- Lifts one corner of a toy quadcopter. Turns clockwise, seen from above.
- Datum: top of the drive spigot, on the axis.
- Spigot: 3.4 mm at the top, 3.67 mm at its shoulder 11.05 mm below. Two flats, 2.8 mm apart at the top, run 5 mm down. A 1.1 mm hole in its end takes a 1.4 mm thread-forming screw with a 2.7 mm head.
- Thrust: 0.28 N in hover, at about 4,700 rpm; 0.44 N at full speed, 6,000 rpm at most, with 5.5 mN·m available.
- With the arms unfolded, neighbouring shafts can come within 138 mm; discs must not touch.
- A motor tower, 7.7 to 17.9 mm from the axis, reaches to 8.6 mm below the datum.
- Hits walls, furniture and fingers.
- 400,000 a year.

A large disc needs the least power, so I take 130 mm, which leaves 8 mm between discs at the closest shaft spacing. PP bends in a strike and springs back, and is kind to fingers. Square edges with sharp corners would not be: at 6,000 rpm the tips move at 41 m/s, so they could cut. Every blade edge is therefore rounded over its whole thickness, with a radius of 0.3 mm or more all the way. The tips are rounded too, down to a flat 0.2 mm high.

The two blades are widest near the hub, with a 22 mm chord at radius 20, where the air speed is low. They twist from about 24° there to 10° near the tip, because the tip moves faster. Thickness, measured upright, falls from 1.1 mm at the root to 0.8 mm outside; across the pitched blade, the root has 1.0 mm. The trailing edge passes about 6 mm above the motor tower.

A pad 10.5 x 5.8 mm and 4 mm thick ties the blade roots to the hub. The socket follows the spigot's taper with 0.15 mm of play. Its flats take the torque with 0.07 mm on each side. A 1.6 mm web rests on the spigot's top, and the screw head clamps it in a recess.

The model, in CadQuery:

```python
"""Propeller A. The origin is on the axis, 27 mm below the top of the drive spigot; z points up."""

import math
import cadquery as cq

RIB_DRAFT = 0.7  # ribs, bosses and bores
CLEAR = 1.55
HEAD_ROOM = 3.0
SPIGOT_D = 3.7
SPIGOT_TOP = 27
SPIGOT_FLAT = 1.4
FLAT_Z = 22
HUB_D, HUB_Z, HUB_TOP, HUB_PAD, HUB_WEB = 5.8, 16, 33.3, (10.5, 5.8, 4), 1.6
BLADE = [(1.5, 2.0, 32.3, -2.0, 30.2, 1.1), (6, 3.9, 32.4, -4.4, 28.5, 1.1), (11, 5.3, 32.5, -7.9, 26.3, 1.0), (16, 6.0, 32.6, -11.8, 24.3, 0.9),
         (20.5, 6.1, 32.7, -13.9, 23.7, 0.9), (25, 6.0, 32.7, -13.1, 24.9, 0.8), (30, 5.7, 32.7, -11.2, 26.8, 0.8), (37, 5.3, 32.7, -9.2, 28.5, 0.8),
         (45, 4.9, 32.7, -7.6, 29.7, 0.8), (53, 4.4, 32.7, -6.2, 30.6, 0.8), (59, 4.0, 32.7, -5.0, 31.1, 0.8), (62.5, 3.3, 32.6, -4.0, 31.4, 0.8),
         (64.2, 2.4, 32.45, -2.95, 31.55, 0.8), (64.57, 2.15, 32.4, -2.68, 31.6, 0.8),
         # the tip's round
         (64.77, 2.0, 32.39, -2.53, 31.63, 0.69), (64.9, 1.88, 32.38, -2.4, 31.66, 0.45), (64.96, 1.75, 32.37, -2.27, 31.69, 0.18)]
CAMBER = 0.055  # of the chord
EDGE_ROUND = 1.2  # depth of the round on a blade's edge, in half thicknesses; keeps its radius at 0.3 or more where the edge is swept


def slope(degrees):
    return math.tan(math.radians(degrees))


def peg(d, tip, root, draft=RIB_DRAFT):
    """A boss or core pin of diameter d at its tip."""
    wide = d + 2 * abs(tip - root) * slope(draft)
    (z0, d0), (z1, d1) = sorted([(tip, d), (root, wide)])
    return cq.Workplane(obj=cq.Solid.makeCone(d0 / 2, d1 / 2, z1 - z0, cq.Vector(0, 0, z0)))


def beyond_flats(half, low):
    """What lies outside the two flats by which the spigot drives the propeller."""
    top = SPIGOT_TOP + 0.1
    lean = (top - low) * slope(RIB_DRAFT)
    side = (
        cq.Workplane("XZ")
        .polyline([(half, top), (4, top), (4, low), (half + lean, low)])
        .close()
        .extrude(3, both=True)
    )
    return side.union(side.mirror("YZ"))


def camber_line(row):
    """Leading edge, crest and trailing edge of a blade's section."""
    r, y0, z0, y1, z1, _ = row
    crest = cq.Vector(r, (y0 + y1) / 2, (z0 + z1) / 2 + CAMBER * math.hypot(y1 - y0, z1 - z0))
    return cq.Vector(r, y0, z0), crest, cq.Vector(r, y1, z1)


def edge_round(end, crest, other, up):
    """Control points of the round on one edge of a blade's section, from the upper face to the lower."""
    out = (end * 3 - crest * 4 + other).normalized()  # the way the camber line runs out
    half = up - out * up.dot(out)  # half the thickness, square to that
    depth = EDGE_ROUND * half.Length
    middle, handle = end - out * depth, out * (depth / 0.75)
    return [middle + half, middle + half + handle, middle - half + handle, middle - half]


def make_blade():
    sections = []
    for row in BLADE:
        (lead, crest, trail), up = camber_line(row), cq.Vector(0, 0, row[5] / 2)
        front, back = edge_round(lead, crest, trail, up), edge_round(trail, crest, lead, up)
        sections.append(cq.Wire.assembleEdges([
            cq.Edge.makeSpline([front[0], crest + up, back[0]], parameters=[0, 1, 2]),
            cq.Edge.makeBezier(back),
            cq.Edge.makeSpline([back[3], crest - up, front[3]], parameters=[0, 1, 2]),
            cq.Edge.makeBezier(front[::-1]),
        ]))
    return cq.Workplane(obj=cq.Solid.makeLoft(sections))


def make_propeller_b():
    """Turns anticlockwise, seen from above."""
    blade = make_blade()
    hub = peg(HUB_D - 0.35, HUB_Z, HUB_TOP - HUB_PAD[2])
    # pad that carries the blades' roots
    pad = cq.Workplane("XY", origin=(0, 0, HUB_TOP - HUB_PAD[2])).slot2D(*HUB_PAD[:2]).extrude(HUB_PAD[2])
    socket = peg(SPIGOT_D - 0.15, SPIGOT_TOP, HUB_Z).cut(beyond_flats(SPIGOT_FLAT + 0.07, FLAT_Z + 0.3))
    head_room = peg(HEAD_ROOM + 0.2, SPIGOT_TOP + HUB_WEB, HUB_TOP + 1)
    bore = cq.Workplane("XY", origin=(0, 0, SPIGOT_TOP)).circle(CLEAR / 2).extrude(HUB_TOP - SPIGOT_TOP)
    return (
        blade.union(blade.rotate((0, 0, 0), (0, 0, 1), 180))
        .union(hub)
        .union(pad)
        .cut(socket)
        .cut(head_room)
        .cut(bore)
    )


result = make_propeller_b().mirror("XZ")
```
